A micro servo that steers a small robot needs a platform, 600 a year, for dry indoor use. Measured from the servo's upright shaft (x forward, y left), four M3 posts carry the platform at x = -14 and 17.5, y = ±20 mm. The servo's case is 22.8 x 12.2 mm and starts 6.1 mm behind the shaft. Its ears rest on two M2 pillars, 3.2 mm across and 8 mm high, at x = -8.6 and 19.2, and the case hangs 16 mm below the ears. The lead leaves the rear end through a grommet 4 mm wide that stands out 1.2 mm, 13.2 mm below the ears. The servo must go in from above with the pillars already fitted. It stalls at 0.3 N·m. A circuit board ends at x = -34.9, and thin wires pass up in front of it. The frame begins 42 mm ahead of the shaft.

The servo has to pass through the platform, so this is a flat plate with a window: 2 mm aluminium 5052, laser-cut, 58 x 54 mm with 5 mm corners. At stall each pillar sees only 0.3 N·m/27.8 mm = 11 N, which 2 mm of sheet carries easily. The rear edge stops 2.9 mm short of the circuit board to let the wires through.

The window's shape comes from fitting the servo. The rear pillar's side is only 0.9 mm from the case, but the grommet stands out 1.2 mm, so the servo can't drop straight in. I widen the window by 4.8 mm to the left and add a notch 2.5 mm deep at its rear edge. The servo goes down beside the pillars with its lead in the notch, then slides right until its ear holes lie over them. Lengthwise the case has 0.5 mm of play in all.

The part in build123d (millimetres):

```python
"""Servo plate. x = 0 lies 79.5 mm behind the servo's shaft, which stands at SERVO_X; z = 0 is the plate's underside."""

from build123d import *

SERVO_X = 79.5
M3_CLEAR = 3.4
SHEET = 2
DECK_W = 54
DECK_CORNER = 5
SERVO_POSTS = [(x, y) for x in (65.5, 97) for y in (-20, 20)]
SERVO_PLATE_REAR, SERVO_PLATE_FRONT = 47.5, 105.5
SERVO_L, SERVO_W, SERVO_AXIS_IN = 22.8, 12.2, 6.1
SERVO_MID = SERVO_L / 2 - SERVO_AXIS_IN
SERVO_HOLES = 27.8
SERVO_PLAY, SERVO_ASIDE, LEAD_NOTCH_L, LEAD_NOTCH_W = 0.5, 4.8, 2.5, 4.8  # the servo goes in to the left of its pillars, its lead through a notch
PILLAR_XS = [SERVO_X + SERVO_MID + s * SERVO_HOLES / 2 for s in (-1, 1)]

with BuildPart() as plate:
    with BuildSketch():
        with Locations(((SERVO_PLATE_REAR + SERVO_PLATE_FRONT) / 2, 0)):
            RectangleRounded(SERVO_PLATE_FRONT - SERVO_PLATE_REAR, DECK_W, DECK_CORNER)
        with Locations(*SERVO_POSTS):
            Circle(M3_CLEAR / 2, mode=Mode.SUBTRACT)
        with Locations((SERVO_X + SERVO_MID, SERVO_ASIDE / 2)):
            Rectangle(SERVO_L + SERVO_PLAY, SERVO_W + SERVO_PLAY + SERVO_ASIDE, mode=Mode.SUBTRACT)
        with Locations((SERVO_X - SERVO_AXIS_IN - SERVO_PLAY / 2, SERVO_ASIDE)):
            RectangleRounded(2 * LEAD_NOTCH_L, LEAD_NOTCH_W, 1, mode=Mode.SUBTRACT)
        with Locations(*[(x, 0) for x in PILLAR_XS]):
            Circle(2.2 / 2, mode=Mode.SUBTRACT)
    extrude(amount=SHEET)

result = plate.part
```
